In a robot joint, this part sits between the output flange and the gear's flexible cup, and holds the output bearing's inner ring down. Sizes are from the joint's axis.
- Bearing: crossed roller, 70 mm bore. Its inner ring stands 0.02 mm above the flange's end face, and is free to be pressed out to about 39 mm radius.
- Flange: eight M8 threads on a 40 mm circle.
- Gear cup: its boss, 52 mm across, bears on the other side, and the same M8 screws pass through it.
- A tube 25.96 mm in diameter passes through the middle and on into the flange's 26 mm bore, which centres it. The disc is centred on the tube.
- Loads: 600 N m of tilting moment through the bearing, and 459 N m of torque through the screwed faces.
- The bore of the surrounding case is 85.6 mm.
- 75 a year.

The tilting moment tries to lift the bearing's ring past a thin lip, so bending sets the thickness. The ring pushes at a radius of about 36.5 mm, with a peak of 600,000 / (π x 36.5²) = 143 N/mm. Round the boss, at 26 mm, that becomes 201 N/mm on a lever of 10.5 mm. A lip 7 mm thick then sees 6 x 201 x 10.5 / 7² = about 260 MPa. At 6 mm it would be 350 MPa, above what plain C45 bears without yielding. Aluminium 6061-T6 yields at about 240 to 275 MPa, which leaves no margin even at 7 mm.

The disc is turned from C45 bar in two chuckings, 76 mm across, so it covers 3 mm of the ring. The bore of 26.04 mm centres the disc on the tube, with 0.08 mm of play, and leaves the tube's own centring to the flange's closer bore. Eight 9 mm holes leave 6.3 mm between neighbours.

Both faces are plain and parallel. The ring stands only 0.02 mm proud, so tightening the screws closes the disc on ring and flange together.

CAD program (build123d, mm):

```python
"""Large clamp disc. The joint's axis is z; the face on ring and flange lies at z = -68, and the cup's at z = -61."""

import math
from types import SimpleNamespace as Sizes
from build123d import *

ARM_X, ROOF_Z = 588, 734
SHOULDER_Z = 143
UPPER_ARM = 595
FOREARM = 572
ELBOW_OFFSET = 167
UPPER_ARM_ANGLE, WRIST_ANGLE = 60, 55  # of the upper arm and of axis 5, above level
JOINT_GAP = 1  # between a housing and the link that its output carries
PLAY = 0.02
LARGE = Sizes(
    name="Large", r=74.5, end_r=70.5, end=-90, top=71, wall=5, blend=4, neck=93, neck_r=69, neck_room_r=64, neck_way_r=54,
    spigot_r=59, socket=14, band=13.5, radial_m=5, radial_l=20, radial_n=12,
    lid_h=23, lid_edge=5, lid_wall=7, lid_spigot=5, lid_m=4, lid_l=20, lid_screw_r=65, lobe_r=6.5, cord=1.5, groove_r=69,
    seat=-76, seat_t=11, recess_r=68.4, pilot_r=59.5, case_m=4, case_l=16, case_screw_r=63.5, case_n=16, case_flange=5, retainer_t=8, case_sunk=4,
    roller=(70, 100, 13), nip=0.03, seal=(80, 90, 5), clamp_t=7, hollow_r=28, floor_t=23,
    ratio=120, spline_r=55, spline_t=14, teeth_r=40.6, cup=24, boss_r=26, boss_t=7, nose_r=13, boss_m=8, boss_l=30, boss_screw_r=20,
    spline_m=5, spline_l=35, spline_screw_r=50, spline_n=12, plate_t=5, plate_lip=2, motor_pilot=3, washer_t=3,
    ball=(30, 42, 7), shaft_r=14, flat=1, shaft_bore_r=11, tube_r=10, tube_bore_r=8.5, v_ring_h=6,
    steady=(20, 32, 7), ring_seat_r=9.5, hub_h=10,
    stator_r=42.5, gap_r=31.5, rotor_r=25.5, stack=38, turns=5.5, stack_z=-8.5, motor_wall=3, rear_z=36, rear_t=10,
    brake_h=18, brake_flange=4, hub_r=20, post_m=4, post_r=35, post_h=25, lead_d=7, ring_r=(19, 21, 28), board_r=56,
    loop_r=26, socket_r=44, riser_r=64, rim_flat=51, motor_socket=(30, 20, 8), motor_at=(34, -12), phase_pitch=6, phase_hole=2.7, release=(34, 4, 6),
    bus_d=6, lanes=((-4, 2), (4.5, -3.7)), speed=120, rated=178, peak=459, motor_nm=3.9, brake_nm=5, gear_size=32, phase_amps=30)
SMALL = Sizes(
    name="Small", r=45, end_r=44.5, end=-56, top=44, wall=4, blend=3, neck=58, neck_r=42.5, neck_room_r=36, neck_way_r=32,
    spigot_r=36, socket=9.5, band=9, radial_m=3, radial_l=12, radial_n=8,
    lid_h=16, lid_edge=3, lid_wall=5, lid_spigot=4, lid_m=3, lid_l=16, lid_screw_r=38, lobe_r=4.5, cord=1, groove_r=41.5,
    seat=-46, seat_t=9, recess_r=42.5, pilot_r=36.2, case_m=3, case_l=12, case_screw_r=39.2, case_n=8, case_flange=3, retainer_t=3, case_sunk=0,
    roller=(40, 65, 10), nip=0.02, seal=(45, 55, 4), clamp_t=2.5, hollow_r=16, floor_t=13,
    ratio=100, spline_r=35, spline_t=7.5, teeth_r=25.4, cup=21.5, boss_r=16, boss_t=4.5, nose_r=8, boss_m=5, boss_l=16, boss_screw_r=12,
    spline_m=3, spline_l=20, spline_screw_r=31, spline_n=12, plate_t=3, plate_lip=1, motor_pilot=2.5, washer_t=2,
    ball=(17, 26, 5), shaft_r=8, flat=0.5, shaft_bore_r=6.5, tube_r=6, tube_bore_r=5, v_ring_h=4.5,
    steady=(12, 18, 4), ring_seat_r=5.75, hub_h=6,
    stator_r=25, gap_r=17.5, rotor_r=13, stack=14, turns=3, stack_z=1.5, motor_wall=2.5, rear_z=19, rear_t=7,
    brake_h=11, brake_flange=2, hub_r=11, post_m=3, post_r=21, post_h=18, lead_d=4, ring_r=(12, 13.5, 17), board_r=32.5,
    loop_r=14.5, socket_r=23.5, riser_r=37.5, rim_flat=29.5, motor_socket=(20, 13, 5.5), motor_at=(19, -6.5), phase_pitch=3.5, phase_hole=1.9, release=(23, 3, 4.4),
    bus_d=4.5, lanes=((-1.5, 2), (1.5, -2.3)), speed=180, rated=31, peak=82, motor_nm=0.42, brake_nm=0.6, gear_size=20, phase_amps=15)
BOARD_T = 1.6
READER_T = 2
ENCODER_T = 3
ENCODER_GAP = 0.5
BAND_T = 0.5
BOSS_SCREWS = 8
CLOCKING = 5  # one screw of a ring stands so many degrees off its pitch, and the joint goes together one way only
for j in (LARGE, SMALL):
    j.face = j.end - JOINT_GAP  # where the driven link begins
    j.roller_z = j.seat - j.case_flange
    j.boss_z = j.roller_z + j.roller[2] + j.clamp_t
    j.floor_z, j.nose_z = (j.roller_z + j.roller[2] - depth for depth in (j.floor_t, 5))
    j.spline_z = j.boss_z + j.cup
    j.plate_z = j.spline_z + j.spline_t
    j.motor_z = j.plate_z + j.plate_t
    j.ball_z = j.plate_z + j.plate_lip
    j.brake_z = j.rear_z + j.rear_t
    j.board_z = j.brake_z + j.brake_flange + j.post_h
    j.ring_z = j.board_z - READER_T - ENCODER_GAP - ENCODER_T
    j.steady_z = j.ring_z - 0.3 - j.steady[2]
    j.case_entered = j.case_l - j.case_flange - j.retainer_t + j.case_sunk
    j.slot = j.bus_d + 0.5
    j.board_top = j.board_z + BOARD_T
    j.brake_r = j.stator_r + j.motor_wall - 1.5
    j.aside = math.sqrt(j.riser_r ** 2 - j.socket_r ** 2)  # from the neck the bus cable rises between board and wall, so far beside its socket's radius
    j.lid_bore_r = j.groove_r + 0.8 * j.cord
    j.band_r = j.neck_r - BAND_T
    j.offset = j.neck - j.face  # from one housing's axis crossing to the next
FOOT_H = SHOULDER_Z + LARGE.face
CLEAR = {2.5: 2.9, 3: 3.4, 4: 4.5, 5: 5.5, 6: 6.6, 8: 9, 10: 11, 12: 13.5}
SINK = 0.2  # countersunk heads lie this far under the face
DOWN = (Align.CENTER, Align.CENTER, Align.MAX)
X, Y, Z = Vector(1, 0, 0), Vector(0, 1, 0), Vector(0, 0, 1)


def outline(*points, on=Plane.XZ):
    """A closed sketch through (u, v) corners. A third number breaks the corner: + a chamfer, - a radius."""
    spots, corners, edges = [Vector(p[0], p[1]) for p in points], [], []
    for k, point in enumerate(points):
        size, here = point[2] if len(point) > 2 else 0, spots[k]
        back, ahead = (spots[k - 1] - here).normalized(), (spots[(k + 1) % len(spots)] - here).normalized()
        half = math.radians(back.get_angle(ahead)) / 2
        leg = size if size >= 0 else -size / math.tan(half)
        crown = here + (back + ahead).normalized() * (-size / math.sin(half) + size) if size < 0 else None
        corners.append((here + back * leg, crown, here + ahead * leg))
    for (start, crown, end), following in zip(corners, corners[1:] + corners[:1]):
        if (end - start).length > 1e-6:
            edges.append(Edge.make_three_point_arc(start, crown, end) if crown is not None else Edge.make_line(start, end))
        if (following[0] - end).length > 1e-6:
            edges.append(Edge.make_line(end, following[0]))
    return Face(Wire(edges)).moved(on.location)


def annulus(inner, outer, low, high, edge=0):
    """The half section of a plain ring."""
    bore = edge if inner else 0
    return outline((inner, low, bore), (outer, low, edge), (outer, high, edge), (inner, high, bore))


def seat(point, out, across=None):
    """A place on a face, with z pointing out of it."""
    return Plane(tuple(point), x_dir=across, z_dir=out).location


def circle_of(radius, count, z=0, start=0, down=False):
    return [Rot(0, 0, start + 360 * k / count) * Pos(radius, 0, z) * Rot(180 * down, 0, 0) for k in range(count)]


def clocked(count):
    return [Rot(0, 0, (k + 0.5) * 360 / count + CLOCKING * (k == 0)) for k in range(count)]


def radial(j, radius, z):
    """The places of a socket's radial screws."""
    return [turn * Pos(radius, 0, z) * Rot(0, 90, 0) for turn in clocked(j.radial_n)]


def on(frames, places):
    return [frame * place for frame in frames for place in places]


def drill(places, d, depth):
    with Locations(*places):
        Cylinder(d / 2, depth, align=DOWN, mode=Mode.SUBTRACT)


def neck_of(j):
    return seat((j.neck, 0, 0), X, Z)


ELBOW_Y = -ELBOW_OFFSET - LARGE.face  # the socket's mouth, from the forearm's axis
ELBOW_MOUTH = seat((0, ELBOW_Y, 0), -Y, X)


def boss_screws(j, z):
    return circle_of(j.boss_screw_r, BOSS_SCREWS, z)


ARM_BASE = Pos(ARM_X, 0, ROOF_Z)


def slant(angle):
    return X.rotate(Axis.Y, -angle)


H1 = ARM_BASE * seat((0, 0, SHOULDER_Z), Z, -Y)  # the six housings
H2 = seat(H1.position - Y * LARGE.offset, -Y, slant(UPPER_ARM_ANGLE))
H3 = seat(H2.position + slant(UPPER_ARM_ANGLE) * UPPER_ARM, -Y, -slant(UPPER_ARM_ANGLE))
ELBOW = Pos(H3.position + Y * ELBOW_OFFSET)
H4 = seat(ELBOW.position + X * FOREARM, Y, -X)
H5 = seat(H4.position - Y * SMALL.offset, -slant(WRIST_ANGLE), Y)
H6 = seat(H5.position + slant(WRIST_ANGLE) * SMALL.offset, -slant(WRIST_ANGLE - 90), -slant(WRIST_ANGLE))
TOOL = H6 * Pos(0, 0, SMALL.face)
LARGE.at, SMALL.at = [H1, H2, H3], [H4, H5, H6]
LARGE.mouths = [ARM_BASE * Pos(0, 0, FOOT_H), H1 * neck_of(LARGE), ELBOW * ELBOW_MOUTH, H2 * neck_of(LARGE), H3 * neck_of(LARGE)]
SMALL.mouths = [H5 * neck_of(SMALL), H6 * neck_of(SMALL), TOOL, H4 * neck_of(SMALL)]
for j in (LARGE, SMALL):
    j.out = [mouth * Pos(0, 0, -j.face) for mouth in j.mouths[:3]]
    j.socket_screws = on(j.mouths, radial(j, j.band_r - SINK, -j.band / 2))
    j.balls = on(j.at, [Pos(0, 0, j.ball_z), Pos(0, 0, j.rear_z)])
    j.steadies = on(j.at, [Pos(0, 0, j.steady_z)])
    j.board_l = 2 * j.post_m
    j.stud = j.brake_flange + min(j.rear_t - 0.5, 2 * j.post_m)
j = LARGE

with BuildPart() as disc:
    revolve(annulus(j.nose_r + PLAY, j.roller[0] / 2 + 3, j.boss_z - j.clamp_t, j.boss_z, 0.3), Axis.Z)
    drill(boss_screws(j, j.boss_z), CLEAR[j.boss_m], j.clamp_t)

result = disc.part
```
